A spraying drone carries its 4.2 kg battery, 180 x 130 mm in plan, on top of the liquid tank, strapped down with 25 mm webbing to a removable tray; 400 trays a year. From the craft's centre, y to the rear, the tank offers four level pads, 155 mm wide, at y = -96 to -80, -34 to -22, 22 to 34 and 80 to 124, standing 4 mm above a floor so that straps can pass between, with M4 threads at x = ±50, y = -88 and at x = 0, y = 116, the last for a thumb screw; the tank's banks leave 184 mm of width and begin at y = -106. Hard landings double the battery's weight to 84 N, and pesticide may spill on the tray.

The pads are never more than about 46 mm apart, so 84 N hardly bends a thin sheet. Phenolic laminate 3 mm thick is enough. It also insulates under the battery, and it is routed straight from sheet without a mould.

The tray is 176 mm wide and starts at y = -102, inside the tank's banks. At the rear it narrows to a rounded tab that reaches y = 146, over the last pad, with a 4.5 mm hole for the thumb screw. The two front screws are countersunk, since the battery lies over them.

Strap slots of 26 x 3 mm sit in three rows at y = -56, 0 and 56, over the gaps between pads. Those at x = ±70 hug the 130 mm battery, and further ones are at ±80 and on the centre line. Eighteen slanted slots, 42 x 4 mm, let spills drain and air reach the battery's underside.

CAD program (CadQuery, mm):

```python
"""Battery plate."""

import cadquery as cq

M4_CLEAR = 4.5
DECK_T, DECK_HALF, DECK_FRONT, DECK_REAR, DECK_TAB = 3, 88, -102, 90, (35, 22, 146)
DECK_SCREWS, DECK_SINK_D, KNOB_Y = [(-50, -88), (50, -88)], 9, 116
STRAP_SLOTS = [(x, y) for x in (-80, -70, 0, 70, 80) for y in (-56, 0, 56)]
STRAP_SLOT, VENT_SLOT, VENT_SLOT_X, VENT_SLOT_PITCH, VENT_SLOT_COUNT, VENT_SLOT_ANGLE = (26, 3), (42, 4), 37, 16, 9, 30


def deck():
    root, tip, end = DECK_TAB
    half = [(DECK_HALF, DECK_FRONT), (DECK_HALF, DECK_REAR), (root, DECK_REAR), (tip, end)]
    return (
        cq.Workplane("XY")
        .polyline(half + [(-x, y) for x, y in half[::-1]])
        .close()
        .extrude(DECK_T)
        .edges("|Z and (not >Y)")
        .fillet(5)
        .edges("|Z and >Y")
        .fillet(12)
    )


plate = (
    deck()
    .faces(">Z")
    .workplane(origin=(0, 0, 0))
    .pushPoints(STRAP_SLOTS)
    .slot2D(*STRAP_SLOT, angle=90)
    .cutThruAll()
)
for s in (-1, 1):
    plate = (
        plate.faces(">Z")
        .workplane(origin=(s * VENT_SLOT_X, 0, 0))
        .rarray(1, VENT_SLOT_PITCH, 1, VENT_SLOT_COUNT)
        .slot2D(*VENT_SLOT, angle=s * VENT_SLOT_ANGLE)
        .cutThruAll()
    )
plate = (
    plate.faces(">Z")
    .workplane(origin=(0, 0, 0))
    .pushPoints([(0, KNOB_Y)])
    .hole(M4_CLEAR)
    .faces(">Z")
    .workplane(origin=(0, 0, 0))
    .pushPoints(DECK_SCREWS)
    .cskHole(M4_CLEAR, DECK_SINK_D, 90)
)

result = plate
```
